Design the mirror that lets one upward-looking infrared receiver on a toy drone see hits from all round. Beams come in level, through a clear dome, and must end up on the receiver's lens.

Take the underside of the dome's flat roof as z = 0 and the dome's axis as centre. The mirror is bonded to that roof, inside a bore of radius 9.9 that widens downwards. The receiver's lens is a half ball of radius 1.6 centred at z = -7.6, so its top is at -6.0. Don't touch it.

The craft falls from up to 1.5 m, so keep the part light. It stays dry and indoors. We build 100,000 a year.

A level ray that meets a surface sloping at angle s is turned down by 2s. Rays far from the axis need a gentle turn and rays near it a steep one, so a straight cone won't do. I make the face slightly hollow, sloping 16 degrees at the rim and 38 degrees at the tip. A ray at the rim, 9.8 mm out and 1 mm down, turns by 31 degrees. It falls 9.8 × tan 31° = 5.9 mm on its way to the axis, which puts it on the lens.

The tip ends at z = -5.6, 0.4 mm short of the receiver. The back is hollowed to follow the face, which keeps the wall thin, the part light and the mirror free of sink marks. A flat ring 1.2 mm wide is left to glue to the roof.

It is moulded in ABS, which takes a bright metal coating well. The rim has only 0.1 mm of room in the dome, so a flat 0.4 mm deep on one side keeps the gate's stub inside the circle.

CAD program (OpenSCAD, mm):

```openscad
// Reflector. A mirror funnel, rim at z = 0, that turns level beams down onto the receiver.

$fn = 96;
eps = 0.01;

REFLECTOR_R = 9.8;
REFLECTOR_H = 5.6;
GATE_FLAT = 0.4;  // depth of the flat on the rim, so that the gate's stub stays inside the dome's bore

// Points of an arc from a to b; a positive sagitta bulges to the left of the way from a to b.
function sagitta_arc(a, b, sagitta, steps = 32) =
    let (
        chord = norm(b - a),
        along = (b - a) / chord,
        left = [-along.y, along.x],
        half = 2 * atan(2 * sagitta / chord),
        r = chord / 2 / sin(half)
    )
    [for (i = [0:steps])
        let (t = half * (2 * i / steps - 1))
        i == 0 ? a : i == steps ? b :
        (a + b) / 2 + along * r * sin(t) + left * r * (cos(t) - cos(half))];

mirror_face = sagitta_arc([REFLECTOR_R, -1], [0.7, -REFLECTOR_H], -0.5);
back = sagitta_arc([0.5, 1.3 - REFLECTOR_H], [REFLECTOR_R - 1.2, 0], 0.5);

module reflector() {
    difference() {
        rotate_extrude()
            polygon(concat(
                mirror_face,
                [[0, -REFLECTOR_H], [0, 1.3 - REFLECTOR_H]],
                back,
                [[REFLECTOR_R, 0]]
            ));
        translate([REFLECTOR_R - GATE_FLAT, -REFLECTOR_R, -REFLECTOR_H - eps])
            cube([GATE_FLAT + 1, 2 * REFLECTOR_R, REFLECTOR_H + 2 * eps]);
    }
}

reflector();
```
